The handlebar of a scooter slides in its stem for height. This part fills the space between the two tubes. Depths are from the stem's top end.

- Stem: 28.6 mm outside, 25.6 mm bore, slit 3 mm wide at the front.
- Handlebar tube: aluminium, 22.2 mm, with a groove down its back, 6.2 mm wide, floor 9.6 mm from the axis.
- A clamp ring squeezes the stem from 1 to 16 mm down. With it open, the bar slides freely but stays square to the wheel against 5 N·m; closed, there is no play.
- An M4 screw comes through ring and stem at the back, 8.5 mm down, and ends 10.8 mm from the axis.
- A guide tube on the bar rises to 22 mm down at the top setting. It must be stopped 2 mm further up.
- Side load 470 N from the bar.
- Rain runs down the bar.
- 40,000 a year.

Sliding on aluminium without scratching it, and giving way when squeezed, both point to plain nylon, PA6, injection-moulded.

The body is 25.3 mm outside, 0.3 mm under the stem's bore, and its own bore fits the bar tube at 22.2 mm. A 3 mm slit, in line with the stem's, lets it open into that play when the clamp is slack and close on the tube when it is tight. The side load presses with about 470 N / (22.2 x 22.5 mm) = 1 MPa.

A key 6 mm wide runs in the groove with 0.2 mm of play, and keeps the bar square. It is only a guide: the closed clamp has to hold the hard steering loads.

The sleeve goes 20 mm into the stem, so its lower end stops the guide tube. A lip 2.5 mm high covers the stem's rim. The 4.2 mm hole takes the screw, which keeps the sleeve from turning or being pushed out and ends inside the key.

The part in CadQuery (millimetres):

```python
"""Sleeve. Slit like the stem round it: it hugs the inner tube, and opens into its play until the collar closes the stem on it."""

import math

import cadquery as cq

HEAD_Z = 107.5
HEAD_L = 81.5
HEAD_TOP = HEAD_Z + HEAD_L
RACE_H = 9.5
RACE_HEX = 4.5
WASHER_T = 1
LOCKNUT_H = 9.5
STEM_Z = HEAD_TOP + RACE_H + RACE_HEX + WASHER_T + LOCKNUT_H  # the stem stands on the locknut, which so can't back off
STEM_L, STEM_D, STEM_WALL = 400, 28.6, 1.5
STEM_TOP, STEM_BORE = STEM_Z + STEM_L, STEM_D - 2 * STEM_WALL
SLIT_W = 3
COLLAR_Z = 597.5
COLLAR_H = 15
SLEEVE_SCREW_Z, SLEEVE_SCREW_HOLE = COLLAR_Z + COLLAR_H / 2, 4.2  # an M4 screw pins collar and sleeve to the stem
INNER_D = 22.2
GROOVE_W, GROOVE_R, KEY_PLAY = 6.2, 9.6, 0.2  # down the back of the inner tube, for the sleeve's key
SLEEVE_L, SLEEVE_LIP, SLEEVE_PLAY = 20, 2.5, 0.3


def keyway(play=0):
    """The inner tube's groove along the sleeve, or with play the key that runs in it."""
    x_out, y, r = INNER_D / 2 + 0.9, (GROOVE_W - play) / 2, GROOVE_R + play
    x_in = math.sqrt(r**2 - y**2)
    return (
        cq.Workplane("XY", origin=(0, 0, -SLEEVE_L))
        .moveTo(x_in, -y)
        .lineTo(x_out, -y)
        .lineTo(x_out, y)
        .lineTo(x_in, y)
        .threePointArc((r, 0), (x_in, -y))
        .close()
        .extrude(SLEEVE_L + SLEEVE_LIP)
        .edges("|Z")
        .edges("<X")
        .fillet(0.4)
    )


def sleeve_room():
    """The bore with its mouth, less the key."""
    r = INNER_D / 2
    profile = [(0, SLEEVE_LIP + 1), (r + 0.6, SLEEVE_LIP + 1), (r + 0.6, SLEEVE_LIP), (r, SLEEVE_LIP - 1.2), (r, -SLEEVE_L), (0, -SLEEVE_L)]
    room = cq.Workplane("XZ").polyline(profile).close().revolve(360, (0, 0, 0), (0, 1, 0))
    return room.cut(keyway(KEY_PLAY))


r, lip = (STEM_BORE - SLEEVE_PLAY) / 2, STEM_D / 2 + 0.3
profile = [(0, -SLEEVE_L), (r - 0.3, -SLEEVE_L), (r, 2 - SLEEVE_L), (r, 0), (lip, 0), (lip, SLEEVE_LIP), (0, SLEEVE_LIP)]
slit = cq.Workplane("XY").box(STEM_D, SLIT_W, 3 * SLEEVE_L).translate((-STEM_D / 2, 0, 0))
screw_hole = (
    cq.Workplane("YZ")
    .center(0, SLEEVE_SCREW_Z - STEM_TOP)
    .circle(SLEEVE_SCREW_HOLE / 2)
    .extrude(STEM_D)
)
sleeve = (
    cq.Workplane("XZ")
    .polyline(profile)
    .close()
    .revolve(360, (0, 0, 0), (0, 1, 0))
    .edges(">Z")
    .fillet(1)
    .cut(sleeve_room())
    .cut(slit)
    .cut(screw_hole)
)

result = sleeve
```
